Please design the base of the robot's hand. Two wafer paddles lie on it, pointing to +x and -x; their seat is height 0 and the wrist's axis the origin. Each root is 60 wide and starts at x = 13, with 3.2 holes at (19.5, ±22) and 2.52 holes at (23.5, ±26.5), mirrored for the other. A replaced paddle should put its wafer, 148 out, back within 0.1.

Below is the wrist's hub: 40 across, top at -14, four M3 threads on radius 16 at 45 degrees. In its 24 mm bore the bearing's outer ring ends at -20 and must be held down. A 20.5 nut and a post inside rise to -15. A 4 mm hose bundle comes up at (0, 17) and needs a firm hold. The hub's side has an open hose slot, which should be covered down to the arm's lid: top at -22, hole 45. Loads are two 53 g wafers. Cleanroom; twenty yearly.

Flat seat above, bearing clamp below: both belong in one piece, so that the paddles stay square to the wrist. It is milled from 6061 plate, lower side first, and anodised black.

The plate is 66 x 64 x 6 and supports each paddle out to x = 33. It has M3 threads for the paddles' screws and 2.48 holes into which 2.5 dowels are pressed. The dowels stand 53 apart and 124.5 short of the wafer's centre, so 0.02 of play in a paddle's holes lets the wafer move by 0.047 either way. An old and a new paddle can thus differ by 0.094, just within 0.1.

Underneath, a 23.95 spigot centres the plate in the hub and ends on the bearing's outer ring. It is 6.8 long and the hub's bore is 6 deep above the ring, so the plate stands 0.8 clear of the hub, and its screws, drawn up evenly, press on the ring alone. A spigot of 6 would meet ring and hub together, and leave bearings under nominal width loose. Each of the wrist's two can be 0.25 narrower: the plate then sits up to 0.5 lower, and 0.3 of the gap is left for the tolerances of milling. The spigot's 21.5 bore clears the nut. Round it a 44 mm skirt hangs to -24, 2 into the lid's hole, and covers the hose slot. It is 40.5 inside and doesn't touch the hub.

The bundle rises through a 5.5 hole, which widens to 8 for a rubber bush that grips it.

The part in CadQuery (millimetres):

```python
"""Wrist plate. z = 0 is the paddles' seat; the spigot holds the wrist bearings down, and the skirt covers the loom's slot in the hub."""

import cadquery as cq

CLEAR = {2: 2.4, 2.5: 2.9, 3: 3.4, 4: 4.5, 5: 5.5, 6: 6.6, 8: 9, 12: 12.5}
BEARINGS = {"608": (8, 22, 7), "688": (8, 16, 5), "6001": (12, 28, 8), "7007": (35, 62, 14), "71802": (15, 24, 5), "71804": (20, 32, 7)}

PIN_PRESS = 0.02  # the paddles' dowels are m6; their seats are reamed under size
SKIRT_D, SKIRT_Z = 44, 878
RACE_OUT = 21.5
SPACER_H = 6
WRIST_BEARING_Z = 866
BEARING_STACK = 2 * BEARINGS["71802"][2] + SPACER_H
WRIST_HUB_D = 40
WRIST_HUB_TOP = 888
HUB_GAP = 0.8  # the plate stands on the bearing's outer ring, and clear of the hub even if both bearings are 0.25 under width
WRIST_PLATE = (66, 64, 6)
PADDLE_Z = 902
PADDLE_SCREWS = (19.5, 22)
PADDLE_DOWEL, PADDLE_DOWELS = (2.5, 6), (23.5, 26.5)
WRIST_BORE, WRIST_BORE_AT = 5.5, (0, 17)
GROMMET_D, GROMMET_H = 8, 5

WRIST_NUT_Z = WRIST_BEARING_Z + BEARING_STACK

w, length, t = WRIST_PLATE
hub, race, skirt = (z - PADDLE_Z for z in (WRIST_HUB_TOP, WRIST_NUT_Z, SKIRT_Z))
floor = hub + HUB_GAP

# Plate and skirt
piece = (
    cq.Workplane("XY")
    .rect(w, length)
    .extrude(-t)
    .edges("|Z")
    .fillet(3)
    .faces("<Z")
    .workplane(origin=(0, 0, 0))
    .circle(SKIRT_D / 2)
    .extrude(-t - skirt)
    .faces("<Z")
    .workplane(origin=(0, 0, 0))
    .circle((WRIST_HUB_D + 0.5) / 2)
    .cutBlind(skirt - floor)
)

# Spigot
spigot = (
    cq.Workplane("XY", origin=(0, 0, race))
    .circle((BEARINGS["71802"][1] - 0.05) / 2)
    .circle(RACE_OUT / 2)
    .extrude(floor - race)
)
piece = piece.union(spigot)

# Loom bore with its grommet seat
piece = (
    piece.faces(">Z")
    .workplane(origin=(0, 0, 0))
    .pushPoints([WRIST_BORE_AT])
    .cboreHole(WRIST_BORE, GROMMET_D, GROMMET_H)
)

# Seats for ISO 10642 heads
piece = (
    piece.faces(">Z")
    .workplane(origin=(0, 0, 0))
    .polarArray(16, 45, 360, 4)
    .cskHole(CLEAR[3], 2.24 * 3, 90)
)

# Paddle screws and dowels
piece = (
    piece.faces(">Z")
    .workplane(origin=(0, 0, 0))
    .rarray(2 * PADDLE_SCREWS[0], 2 * PADDLE_SCREWS[1], 2, 2)
    .hole(3)
    .faces(">Z")
    .workplane(origin=(0, 0, 0))
    .rarray(2 * PADDLE_DOWELS[0], 2 * PADDLE_DOWELS[1], 2, 2)
    .hole(PADDLE_DOWEL[0] - PIN_PRESS)
)

result = piece
```
